- In a robot's elbow, loose motor and encoder leads lie beside a spinning shaft. This part stands still between them and keeps the leads off it.
- All distances run forward from the housing's rear face, along the shaft's axis.
- Shaft: 45 mm across, up to 3,640 rpm.
- Rear bearing: fills the first 12 mm and must not be touched.
- Support: a bore of 55.2 mm in the aluminium housing, from 12 to 34 mm. There is none further forward.
- The drive's rotating hub, 56 mm across, begins at 264 mm.
- The leads may lean on the free end with about 20 N; it must not come near the shaft.
- Dry inside, and never removed in service. It goes in from the front before the drive.
- 400 needed a year.

A plain tube does this, held at one end only. At 55 mm outside it slips into the 55.2 mm bore, and the 0.1 mm gap all round suits a retaining compound. With a 1.5 mm wall it is 52 mm inside, 3.5 mm clear of the shaft.

The length is 240 mm. Set 2 mm in front of the bearing, it sits in the bore for 20 mm and ends 10 mm short of the rotating hub.

That leaves 220 mm free. Under 20 N the end moves by 20 × 220³ / (3 × 69,000 × 90,300) = 0.01 mm, so the thin wall is ample.

The play in the bore counts for more. With 0.2 mm across and 20 mm of seat, the tube can set askew, its free end 0.1 + 220 × 0.2 / 20 = 2.3 mm off centre and only 1.2 mm from the shaft. So a jig, put in from the front, must hold the free end central until the compound has cured.

Drawn 6063-T6 tube is light and smooth against cable jackets. It is sawn to length and deburred at both ends, so that no edge cuts a lead. It needs no holes and no machining.

The part in build123d (millimetres):

```python
"""Shaft sleeve. z = 0 is its rear end, 14 mm in front of the housing's rear face, and z runs forward."""

from build123d import *

GUARD_WALL = 1.5
SLEEVE_D = 55
SLEEVE_L = 240


def outline(points, plane=Plane.XY):
    """A sketch through corners (u, v) or (u, v, radius)."""
    with BuildSketch() as sketch:
        corners = [p[:2] for p in points]
        turn = sum(a[0] * b[1] - a[1] * b[0] for a, b in zip(corners, corners[1:] + corners[:1]))
        Polygon(*(corners if turn > 0 else corners[::-1]), align=None)
        for p in points:
            if len(p) > 2:
                fillet(sketch.vertices().sort_by_distance((*p[:2], 0))[0], p[2])
    return plane * sketch.sketch


def turned(profile, plane=Plane.XY, mode=Mode.ADD):
    """Revolves corners (radius, z) or (radius, z, fillet) about the plane's z."""
    revolve(outline(profile, Plane(plane.origin, x_dir=plane.x_dir, z_dir=-plane.y_dir)), Axis(plane.origin, plane.z_dir), mode=mode)


def stepped(*steps):
    """A profile from a first z and steps (diameter, z of its end)."""
    ends = [steps[0], *[z for _, z in steps[1:]]]
    return [(d / 2, z) for (d, z1), z0 in zip(steps[1:], ends) for z in (z0, z1)]


def sleeve(outside, inside):
    turned(outside + inside[::-1])


with BuildPart() as tube:  # keeps the elbow's leads off the J4 shaft
    sleeve(stepped(0, (SLEEVE_D, SLEEVE_L)), stepped(0, (SLEEVE_D - 2 * GUARD_WALL, SLEEVE_L)))

result = tube.part
```
